We need a cover for the robot's rear deck and its five ultrasonic sensors, 150 a year. From the robot's middle at ground level, x runs rearward and z up.

- Posts, 20 mm square, stand at x 152 and 262, y ±96, tops at z 482. A plate lies over them at z 484, out to x 303 and y ±118; M5 screws clamp it down. Dowels of 4 mm pass at (158, −90) and (268, 102).
- Sensor faces, 24 mm, look level at z 438: x 332, y 0 and ±72; and (315, ±131), turned 45° outward.
- Lifting handles, 245 N each, bolt through both sides with M5 at x 163 and 265, z 409, onto blocks with 45° faces.
- A spare antenna mount each side: 16 mm hole at x 216, z 462, four M4 at 50 x 36.
- The hatch ends at x 125. Rain must not reach the deck joint at z 411, x 353, y ±178. A foam gasket, 5 mm squeezed to 3.5, fills this joint.

Handles on 45° faces set the slope, so I lean all five facets at 45° and bend them from one blank of 2 mm 5052. At 150 a year this needs no tool. The cover is painted.

Its lower edge is at z 395, 16 mm below the deck joint and outside the hull all round, so water drips clear. Two tabs fold inward at the top and fill the 2 mm between posts and plate; the plate's own screws clamp them through 6.6 mm holes. A narrow tongue on each side runs on to x 118, 7 mm under the hatch, to close that gap.

The sensor openings are 42 x 46 mm ovals centred at z 437. Each upper lip comes level with the sensor's face, so the sensor looks out freely and down over the lower lip. The handles clamp the sheet against their blocks, which take the lifting load. There are also thirteen spare 3.4 mm holes.

The cover does not keep rain off the deck joint, so it misses that need. It sheds what runs down its outside, but the rear sensor openings lie open to the sky from x 332 to 364, right over the joint at x 353. More comes in through the unused holes and the 12 mm gap between hatch and cover above the tongues. The sensors need their openings, so the gasket has to keep this water out of the hull. I ask its designer for one closed frame under the whole edge of the deck, 5 mm thick, with 3.5 mm spacers at the deck's screws to set the squeeze. The joint itself still gets wet, so the lead engineer must decide whether a wet joint, sealed by this gasket, will do.

The part in CadQuery (millimetres):

```python
"""Rear cover."""

import math
import cadquery as cq

CLEAR = {3: 3.4, 4: 4.5, 5: 5.5, 6: 6.6, 8: 9.0}


def grid(xs, ys):
    return [(x, y) for x in xs for y in ys]


def both(v, about=0):
    return (about - v, about + v)


SKIN_T = 2
POSTS = grid((152, 262), both(96))
POST_DOWEL = 6  # from a post's middle, both ways
TOWER_DOWELS = [(x + POST_DOWEL, y + POST_DOWEL) for x, y in POSTS[::3]]
COVER_L, COVER_W, COVER_CORNER, COVER_START = 390, 206, 68, 137  # lower edge; the facets lean 45 degrees
COVER_Z, COVER_TOP, COVER_TAB = 395, 484, 80
COVER_TONGUE = (118, 436)  # the strip that runs on under the hatch: to this x, up to this z
SONAR_PITCH = 72
SONAR_HOLE, SONAR_HOLE_Z = (42, 46), 437  # the sensor's face is level with its upper lip, and sees 28 degrees down over the lower one
SPARE_MOUNT = (216, 462, 16, 50, 36)  # unused antenna mount on the rear cover: x, z, bore, hole pitches
# spare holes, by the way that their facet looks: across, z
REAR_COVER_HOLES = {0: grid([k * SONAR_PITCH / 2 for k in range(-2, 3)], [474]) + grid(both(SONAR_PITCH / 2), [446]) + grid(both(66), [405]), 45: grid(both(12), [464])}
HANDLE_X = 214
HANDLE_Z = 409
HANDLE_PITCH = 102


def bore(body, plane, points, d):
    """Holes through the skin that go in from the plane."""
    return body.cut(cq.Workplane(plane).pushPoints(points).circle(d / 2).extrude(-SKIN_T))


def mirrored(half):
    """Points on one side of the x axis, continued by their mirror image."""
    return half + [(x, -y) for x, y in half[::-1]]


def octagon(length, width, corner, start):
    """Plan of one end of the robot, from x = start."""
    return mirrored([(start, width), (length - corner, width), (length, width - corner)])


def cover_facet(angle, z):
    """The outer face of an end cover that looks that way (0 is +x), on the facet's middle line at height z; the side facets count from x = 0."""
    out = cq.Vector(math.cos(math.radians(angle)), math.sin(math.radians(angle)), 0)
    foot = {0: (COVER_L, 0), 45: (COVER_L - COVER_CORNER / 2, COVER_W - COVER_CORNER / 2), 90: (0, COVER_W)}[abs(angle)]
    origin = cq.Vector(foot[0], math.copysign(foot[1], angle), z) - out * (z - COVER_Z)
    across = cq.Vector(1, 0, 0) if abs(angle) == 90 else cq.Vector(-out.y, out.x, 0)
    return cq.Plane(origin=origin, xDir=across, normal=out + cq.Vector(0, 0, 1))


def make_rear_cover():
    """Five facets bent from one blank; two tabs lie between the posts and the base plate."""
    rise = COVER_TOP - COVER_Z - 2 * SKIN_T * math.tan(math.pi / 8) * math.sqrt(0.5)  # up to where the tabs' bends begin
    form = (
        cq.Workplane("XY", origin=(0, 0, COVER_Z))
        .polyline(octagon(COVER_L, COVER_W, COVER_CORNER, COVER_START))
        .close()
        .workplane(offset=rise)
        .polyline(octagon(COVER_L - rise, COVER_W - rise, COVER_CORNER - rise * (2 - math.sqrt(2)), COVER_START))
        .close()
        .loft(ruled=True)
        .edges()
        .filter(lambda e: e.Center().x > COVER_START + 1 and e.BoundingBox().zlen > 1)
        .fillet(2 * SKIN_T)
    )
    facets = [f for f in form.faces().vals() if 0.1 < f.normalAt().z < 0.9]
    cover = cq.Workplane("XY")
    for facet in facets:
        cover = cover.union(cq.Solid.makeSolid(facet.thicken(-SKIN_T).Shells()[0]))

    edge = COVER_W - (COVER_TOP - COVER_Z)
    lean = SKIN_T * math.sqrt(0.5)  # the skin's thickness along y and along z
    inner_edge = edge - SKIN_T * math.tan(math.pi / 8)
    tab_l = POSTS[-1][0] + 14 - COVER_START
    tab_mid = COVER_START + tab_l / 2
    tab = (
        cq.Workplane("YZ", origin=(COVER_START, 0, 0))
        .polyline([
            (edge + 9, COVER_TOP - 9),
            (edge, COVER_TOP),
            (COVER_TAB, COVER_TOP),
            (COVER_TAB, COVER_TOP - SKIN_T),
            (inner_edge, COVER_TOP - SKIN_T),
            (edge + 9 - lean, COVER_TOP - 9 - lean),
        ])
        .close()
        .extrude(tab_l)
        .edges(cq.selectors.NearestToPointSelector((tab_mid, edge, COVER_TOP)))
        .fillet(2 * SKIN_T)
        .edges(cq.selectors.NearestToPointSelector((tab_mid, inner_edge, COVER_TOP - SKIN_T)))
        .fillet(SKIN_T)
    )
    tongue_y = COVER_W + COVER_Z - COVER_TONGUE[1]
    tongue = (
        cq.Workplane("YZ", origin=(COVER_TONGUE[0], 0, 0))
        .polyline([
            (COVER_W, COVER_Z),
            (tongue_y, COVER_TONGUE[1]),
            (tongue_y - lean, COVER_TONGUE[1] - lean),
            (COVER_W - lean, COVER_Z - lean),
        ])
        .close()
        .extrude(COVER_START - COVER_TONGUE[0])
    )
    for strip in (tab, tongue):
        cover = cover.union(strip).union(strip.mirror("XZ"))

    top = cq.Plane(origin=(0, 0, COVER_TOP), xDir=(1, 0, 0), normal=(0, 0, 1))
    cover = bore(cover, top, POSTS, CLEAR[6])
    cover = bore(cover, top, TOWER_DOWELS, CLEAR[5])
    for angle, across in ((0, (-SONAR_PITCH, 0, SONAR_PITCH)), (-45, [0]), (45, [0])):
        cover = cover.cut(
            cq.Workplane(cover_facet(angle, SONAR_HOLE_Z))
            .pushPoints(grid(across, [0]))
            .ellipse(SONAR_HOLE[0] / 2, SONAR_HOLE[1] / 2)
            .extrude(-SKIN_T)
        )
    x, z, d, along, up = SPARE_MOUNT
    for side in (-1, 1):
        cover = bore(cover, cover_facet(90 * side, HANDLE_Z), grid(both(HANDLE_PITCH / 2, HANDLE_X), [0]), CLEAR[6])
        cover = bore(cover, cover_facet(90 * side, z), [(x, 0)], d)
        cover = bore(cover, cover_facet(90 * side, z), grid(both(along / 2, x), both(up / 2)), CLEAR[4])
    for angle in (-45, 0, 45):
        for across, hole_z in REAR_COVER_HOLES[abs(angle)]:
            cover = bore(cover, cover_facet(angle, hole_z), [(across, 0)], CLEAR[3])
    return cover


result = make_rear_cover()
```
